In a welding positioner's head, the turntable's hollow spindle runs in two sealed ball bearings, 110 × 170 × 28 mm with 2 mm corners, whose facing sides are 40 mm apart; their housing is wanted, 300 times a year. It sits in 190.2 mm holes in the head's 8 mm top plate and 6 mm floor, whose outer faces are 84 mm apart, with the upper bearing's upper face 6 mm above the top plate and a gear turning 13 mm above that plate. The floor ends 60 mm to one side of the spindle's axis, so its hole is open there. When the table is tipped upright, 1.5 kN of work hangs 226 mm beyond the middle of the upper bearing, and weld spatter and grinding dust are about.

The overhung work loads the upper bearing with 1.5 kN × (226 + 68) / 68 = 6.5 kN, so both seats belong in one stiff piece. It is a ring turned from S355, which can be welded to the head's plates.

Outside it measures 190 mm, which leaves 10 mm of wall behind the seats. At 96 mm high, it stands 6 mm out of the head above and below: room for the welds, and still 7 mm to the gear.

Welding pulls a ring out of round. The seats therefore keep some stock, and are bored to 169.98 mm only afterwards, a tight fit for the outer rings. Between them a land 40 mm long, with a 158 mm bore, forms two shoulders 6 mm high. Past the bearings' rounded corners, 4 mm of that bear on the rings. Chamfers of 1 mm lead the bearings in.

The model, in build123d:

```python
"""Bearing boss. z = 0 is its lower end, 90 mm below the top plate's outer face.
stock: what stays on the seats' walls until the head is welded; 0 draws them finished."""

from build123d import *

BOSS_D, BOSS_BORE, BOSS_TOP, BOSS_BOTTOM = 190, 158, 516, 420
BEARING_D = 170
BEARING_W = 28
BEARING_FIT = 0.02  # N7 in the boss, m5 and k5 on the spindle


def at_z(z):
    return Plane.XY.offset(z)


def outline(plane, points):
    """A closed polygon as a sketch, whichever way round it is listed."""
    turn = sum(a[0] * b[1] - a[1] * b[0] for a, b in zip(points, points[1:] + points[:1]))
    with BuildSketch(plane) as sketch:
        Polygon(*(points if turn > 0 else points[::-1]), align=None)
    return sketch.sketch


def circles(plane, d, spots=((0, 0),), bore=0):
    with BuildSketch(plane) as sketch:
        with Locations(*spots):
            Circle(d / 2)
            if bore:
                Circle(bore / 2, mode=Mode.SUBTRACT)
    return sketch.sketch


def stepped(start, steps, bore=0):
    """Half section of a turned piece about z: each step is (diameter, the z where it ends)."""
    points, z = [(bore / 2, start)], start
    for d, end in steps:
        points += [(d / 2, z), (d / 2, end)]
        z = end
    return outline(Plane.XZ, points + [(bore / 2, z)])


def cut(sketch, depth, both=False):
    extrude(sketch, amount=depth, both=both, mode=Mode.SUBTRACT)


def drill(plane, d, depth, spots=((0, 0),), both=False):
    cut(circles(plane, d, spots), depth, both)


def rims(builder, d, *heights):
    """The circular edges of diameter d about z at these heights."""
    return [e for e in builder.edges().filter_by(GeomType.CIRCLE)
            if abs(e.radius - d / 2) < 1e-3 and any(abs(e.arc_center.Z - z) < 1e-3 for z in heights)]


stock = 0

height, seat = BOSS_TOP - BOSS_BOTTOM, BEARING_D - BEARING_FIT - 2 * stock
with BuildPart() as boss:
    revolve(stepped(0, [(BOSS_D, height)], BOSS_BORE))
    drill(Plane.XY, seat, BEARING_W)
    drill(at_z(height), seat, -BEARING_W)
    chamfer(rims(boss, seat, 0, height), 1 + stock)
    chamfer(rims(boss, BOSS_D, 0, height), 1)

result = boss.part
```
